- Job: back up the web at a joint between two aluminium rail sections, and receive the joint's screws. The crew works from the other side only.
- Datum: the joint line, and the rails' underside.
- Four M10 × 20 screws at ±25 and ±65 mm from the joint, 113 mm up. They pass through 10 mm of plate and web first.
- Room, measured up from the underside: side rollers pass below 97.5 mm, and the web's root radius begins at 125 mm. Carriage lugs pass 15 mm from the web's face.
- Load: 650 N along the bar, from a 300 N carriage over an unsupported joint.
- Outdoors, wet; taken apart often.
- Four joints in a set: 800 a year.

With access from one side only, the bar itself has to be the nut. Separate nuts would have to be held with a spanner on the far side.

I make it 10 mm thick. That uses the full 10 mm of screw that is left, one diameter of thread, and leaves 5 mm to the lugs. It is 24 mm wide, from 101 to 125 mm up, so it stops at the root radius and clears the side rollers by 3.5 mm. The length of 170 mm leaves 20 mm beyond the outer holes.

Strength isn't critical: 650 N / ((24 − 10) × 10 mm²) = 4.6 MPa. Mild steel S235 is enough, and its threads stand repeated use better than aluminium ones. The bar is sawn or cut from flat stock, drilled, tapped, tumbled and zinc plated against rain.

The model, in OpenSCAD:

```openscad
// Tapped bar, drawn flat. The origin is the middle of its face on the web: on the joint line, 113 mm above the rails' underside. x runs along the rail, and z away from the web.

$fn = 96;

BAR_L = 170;
BAR_W = 24;
TAPPED_BAR_T = 10;
BAR_HOLES = [-65, -25, 25, 65];

thickness = TAPPED_BAR_T;
hole = 10;
eps = 0.01;

difference() {
    translate([-BAR_L / 2, -BAR_W / 2, 0])
        cube([BAR_L, BAR_W, thickness]);

    for (x = BAR_HOLES)
        translate([x, 0, -eps])
            cylinder(d = hole, h = thickness + 2 * eps);
}
```
